The battery and control box of our powered wheelchair need a carrier under the seat, below the two lower rails. These are 22 mm tubes, 424 mm apart between axes. Positions are from the chair's middle, then rearward from the rear axle.

- M6 bolts through the rails: ±212, at −110 and 160.
- Battery, 3 kg, 150 wide and 180 long, centred at −38. M5 strap bolts: ±93, at −104 and 10. M5 stop screws: ±45, at −133 and 57.
- Control box, 2 kg, 300 wide and 150 long, centred at 135, on M4 rubber mounts: ±75, at 83 and 187.

The wheel hubs start 230 mm from the middle. Bumps can treble the weight, to 150 N. Two people lift this chair, so save grams. Rain must not collect. Ten a year.

Ten a year and many holes suit one sheet, cut by laser and bent. It is 2 mm 5052, which bends without cracking, powder-coated against the wet.

The sheet is 448 mm wide, which gives the rail bolts 12 mm of edge and keeps 6 mm from the hubs. It is 365 mm long, from −145 to 220, and so lies under both battery and box.

A flat sheet would sag between the rails, so the front and rear edges turn down by 20 mm. With 150 N in the middle, the bending moment is 150 × 424 / 4 = 16 N m. The two lips alone would take that at about 60 MPa. Turned down, they leave the top clear and hold no water.

Fourteen 50 mm holes save about 150 g and let rain through. The bolt holes are 6.6, 5.5 and 4.5 mm, for M6, M5 and M4.

CAD program (build123d, mm):

```python
"""Tray."""

from build123d import *

SIDES = (1, -1)  # left, right
LOW = (Align.CENTER, Align.CENTER, Align.MIN)
CLEAR = {3: 3.4, 4: 4.5, 5: 5.5, 6: 6.6, 8: 8.5}
LEAD_IN = 0.5
FRAME_X = 212
TRAY_BOLT_YS = (-110, 160)
TRAY_T = 2
TRAY_W = 448
TRAY_SPAN = (-145, 220)
TRAY_LIP = 20
BATTERY = (150, 180, 80)
BATTERY_Y = -38
BATTERY_STOPS = [(s * 45, BATTERY_Y + t * (BATTERY[1] / 2 + 5)) for s in SIDES for t in SIDES]
STRAP_YS = (-104, 10)
STRAP_BOLT_X = 93
BOX_Y = 135
BUFFERS = [(s * 75, t * 52) for s in SIDES for t in SIDES]


def peg(d, z0, z1, at=((0, 0),), mode=Mode.ADD):
    with Locations(*[(x, y, min(z0, z1)) for x, y in at]):
        Cylinder(d / 2, abs(z1 - z0), align=LOW, mode=mode)


def bore(d, z0, z1, at=((0, 0),), lead_in=False):
    """Upright holes from z0 to z1, with a lead-in at z0 if asked."""
    peg(d, z0, z1, at, Mode.SUBTRACT)
    if lead_in:
        with Locations(*[Plane((x, y, z0), z_dir=(0, 0, z1 - z0)) for x, y in at]):
            Cone(d / 2 + LEAD_IN, d / 2, LEAD_IN, align=LOW, mode=Mode.SUBTRACT)


def folded(points, thickness, radius):
    """The section of a strip that is bent along points on its middle, with that inside radius."""
    with BuildSketch() as section:
        with BuildLine():
            FilletPolyline(*points, radius=radius + thickness / 2)
        trace(line_width=thickness)
    return section.sketch


TRAY_HOLES = [(CLEAR[6], [(s * FRAME_X, y) for s in SIDES for y in TRAY_BOLT_YS]), (CLEAR[5], [(s * STRAP_BOLT_X, y) for y in STRAP_YS for s in SIDES]), (CLEAR[4], [(x, BOX_Y + y) for x, y in BUFFERS]),
              (CLEAR[5], BATTERY_STOPS), (50, [(s * 160, y) for s in SIDES for y in (-70, -10, 50, 110)] + [(0, -80), (0, -10)] + [(s * 32, BOX_Y + t * 32) for s in SIDES for t in SIDES])]
TRAY_MIDDLE = [(TRAY_SPAN[0] + TRAY_T / 2, -TRAY_LIP), (TRAY_SPAN[0] + TRAY_T / 2, -TRAY_T / 2), (TRAY_SPAN[1] - TRAY_T / 2, -TRAY_T / 2), (TRAY_SPAN[1] - TRAY_T / 2, -TRAY_LIP)]

with BuildPart() as tray:
    extrude(Plane.YZ * folded(TRAY_MIDDLE, TRAY_T, TRAY_T), amount=TRAY_W / 2, both=True)
    for d, places in TRAY_HOLES:
        bore(d, 0, -TRAY_T, places)

result = tray.part
```
